Please design the side member of a wheeled machine cart. Two of them run fore and aft, and we need 120 a year.

Measure from the member's front end and the cart's centreline. A 12 mm steel deck meets the inner face at 228 mm from the centreline, over the first 531 mm. Two 63.5 mm square cross tubes meet the same face, centred at 563 and 799 mm. Steel caster plates, 146 mm wide, stand on the outer face, centred at 70 and 799 mm. The wheels' centres are 435 mm from the centreline when the cart runs straight; the rear wheels swivel with 50 mm of trail, and can swing out to 485 mm.

Deck and cross tubes have their tops 120 mm above the floor, and the member may not rise above them. Keep at least 30 mm clear below. With a 3 mm closing plate at each end, the length is 875 mm. On uneven ground two wheels may carry everything, 1,600 N each. The shop floor is sometimes wet.

The wheel stands well outside the member, so its load twists as well as bends. That calls for a closed section: S235 tube, 50 × 80 × 2.5 mm, sawn to 869 mm and standing on edge. Its underside is 40 mm above the floor.

The wheel is 182 mm from the tube's axis, so 1,600 N gives 291 N m of twist. Over the tube's enclosed 3,670 mm² that is 16 MPa. An open channel of the same wall would see hundreds. A rear wheel swung outward is 232 mm from the axis, which makes 371 N m and 20 MPa, still little for S235. From front wheel to first cross tube is 493 mm, so bending is 789 N m on 13,100 mm³, or 60 MPa, even if the deck gives no help.

The end plates seal the tube, so a 5 mm hole at mid-length lets hot air out during welding. It is in the underside, where water does not run in. The tube is painted with the welded cart.

The part in CadQuery (millimetres):

```python
"""Runner. The tube runs along z, with the origin at the middle of its length and section; its front end is toward +z and its underside toward -y."""

import cadquery as cq

POST_FRONT = -604
POST_REAR = 125
FOOT = 146
CART_FRONT, CART_REAR = POST_FRONT - FOOT / 2, POST_REAR + FOOT / 2
RUNNER_W, RUNNER_H, RUNNER_WALL, TUBE_R, END_CAP_T = 50, 80, 2.5, 5, 3
RUNNER_L = CART_REAR - CART_FRONT - 2 * END_CAP_T
VENT_D = 5  # vents the welded tubes

width = RUNNER_W
height = RUNNER_H
wall = RUNNER_WALL
length = RUNNER_L

bore = (
    cq.Workplane("XY")
    .box(width - 2 * wall, height - 2 * wall, length)
    .edges("|Z")
    .fillet(TUBE_R - wall)
)
vent = (
    cq.Workplane("XZ", origin=(0, -height / 2, 0))
    .circle(VENT_D / 2)
    .extrude(-2 * wall)
)
tube = (
    cq.Workplane("XY")
    .box(width, height, length)
    .edges("|Z")
    .fillet(TUBE_R)
    .cut(bore)
    .cut(vent)
)

result = tube
```
